This housing carries the upright turning axis of a spraying robot's arm, and 24 are needed a year. Heights are from the underside of the 12.7 mm steel deck that it hangs from, which has a 150.6 mm hole: two taper roller bearings, 125 mm outside and 29 mm wide, start 219 and 19 mm below, a 125 × 12 mm lip seal lies 12 to 24 mm above, the turntable turns 30 mm above, and a crank turns 239 mm below. Two stop blocks, each taking 6 kN at 89 mm from the axis, and a small sensor bracket hang at 225 mm below; the lower bearing sees up to about 12 kN.

The two bearings need stiff seats in line, 200 mm apart, and the stops need a broad face below them. One cast iron body does both. Sand casting suits two dozen a year, with one core for the bore and a ring core between the flanges.

The upper flange is 250 mm across and 20 mm thick, with eight M10 threads under the deck. A 150 mm neck passes through the deck's hole and holds the upper bearing and the seal. The bore narrows to 112 mm between the seats, which leaves a 6.5 mm shoulder behind each cup. The wall is 12.5 mm at the seats and 19 mm between them.

The lower flange is also 250 mm across, because the stop blocks' outer threads lie 114 mm from the axis. A dowel hole beside each pair of threads takes the sideways blow. The flanges' inner faces slope for the mould. Both ends are turned, and the seats are ground in line.

The part in CadQuery (millimetres):

```python
"""Bearing housing. Z is the turning axis, upward; the deck's underside is at z = 585."""

import math
import cadquery as cq

WAIST_Y = 95
WAIST_SWING = 45
SEAT = 0.02
PRESS = 0.04
THREADS = {"M5": (5, 0.8, 4.2, 5.5), "M10": (10, 1.5, 8.5, 11)}
DECK_Z = 585
WAIST_BEARING, WAIST_BEARING_Z = (80, 125, 29), (366, 566)
HOUSING_D, HOUSING_BORE, HOUSING_Z, HOUSING_TOP = 150, 112, 360, 610
HOUSING_FLANGE, HOUSING_FOOT, FLANGE_T, HOUSING_PCD = 250, 250, 20, 210
TAIL_ANGLE = 192
ANCHOR_XY = (-222, -274)
BUFFER_R = 89
BUFFER_H = 16
BUFFER_SCREWS = [(-13, 16), (13, 16)]
BUFFER_DOWEL = (0, 34)
WAIST_SENSOR_ANGLE = 78
FORK_R = 18
SIDES = (-1, 1)


def blind_hole(d, depth, core, core_depth):
    """A hole upward from z = 0, with a narrower, pointed drilling at its end."""
    return (
        cq.Workplane("XZ")
        .polyline([(0, 0), (d / 2, 0), (d / 2, depth), (core / 2, depth), (core / 2, core_depth), (0, core_depth + 0.3 * core)])
        .close()
        .revolve(360, (0, 0, 0), (0, 1, 0))
        .val()
    )


def ream(d, depth):
    """A hole that fits; a blind one is drilled a little deeper."""
    return blind_hole(d, depth, round(d - 0.2, 1), depth + 0.5)


def tap(size, depth):
    d, pitch, core, _ = THREADS[size]
    return blind_hole(d, depth, core, depth + 2 * pitch)


def underside(angle):
    """The housing's lower face, with x turned to angle."""
    return cq.Workplane("XY", origin=(0, 0, HOUSING_Z)).transformed(rotate=(0, 0, angle))


CRANK_MID = math.degrees(math.atan2(ANCHOR_XY[1] - WAIST_Y, ANCHOR_XY[0])) + 78  # the crank's direction at the middle of its swing, in degrees from X
WAIST_BRACKET_SCREWS = [(99, -9), (99, 9)]


def housing_outline():
    r, rf, rt, draft = HOUSING_D / 2, HOUSING_FOOT / 2, HOUSING_FLANGE / 2, 2
    foot_top, flange_low = HOUSING_Z + FLANGE_T, DECK_Z - FLANGE_T
    return [(rf, HOUSING_Z), (rf, foot_top), (r + 6, foot_top + draft), (r, foot_top + 8), (r, flange_low - 8), (r + 6, flange_low - draft),
            (rt, flange_low), (rt, DECK_Z), (r, DECK_Z), (r, HOUSING_TOP - 1), (r - 1, HOUSING_TOP)]


def bore_outline():
    """The bore from the top down: a bearing seat at each end, with chamfered edges."""
    (_, seat, width), (low, high) = WAIST_BEARING, WAIST_BEARING_Z
    rs, rb, edge = (seat - PRESS) / 2, HOUSING_BORE / 2, 1
    shoulder = low + width
    return [(rs + edge, HOUSING_TOP), (rs, HOUSING_TOP - edge), (rs, high), (rb + edge, high), (rb, high - edge),
            (rb, shoulder + edge), (rb + edge, shoulder), (rs, shoulder), (rs, HOUSING_Z + edge), (rs + edge, HOUSING_Z)]


housing = (
    cq.Workplane("XZ")
    .polyline(housing_outline() + bore_outline())
    .close()
    .revolve(360, (0, 0, 0), (0, 1, 0))
)

screw_d = THREADS["M10"][0]
housing = housing.cut(
    cq.Workplane("XY", origin=(0, 0, DECK_Z))
    .polarArray(HOUSING_PCD / 2, 0, 360, 8)
    .circle(screw_d / 2)
    .extrude(-(FLANGE_T + 2))
)

dowel_hole = ream(8 + SEAT, 13)
for side in SIDES:
    seat = underside(CRANK_MID + TAIL_ANGLE + side * WAIST_SWING)
    screws, dowel = [
        [(BUFFER_R + side * x, side * (FORK_R + BUFFER_H + y)) for x, y in points]
        for points in (BUFFER_SCREWS, [BUFFER_DOWEL])
    ]
    housing = housing.cut(seat.pushPoints(screws).circle(screw_d / 2).extrude(FLANGE_T + 2))
    housing = housing.cut(seat.pushPoints(dowel).eachpoint(lambda loc: dowel_hole.moved(loc), True))

bracket_hole = tap("M5", 10)
housing = housing.cut(
    underside(CRANK_MID + WAIST_SENSOR_ANGLE)
    .pushPoints(WAIST_BRACKET_SCREWS)
    .eachpoint(lambda loc: bracket_hole.moved(loc), True)
)

result = housing
```
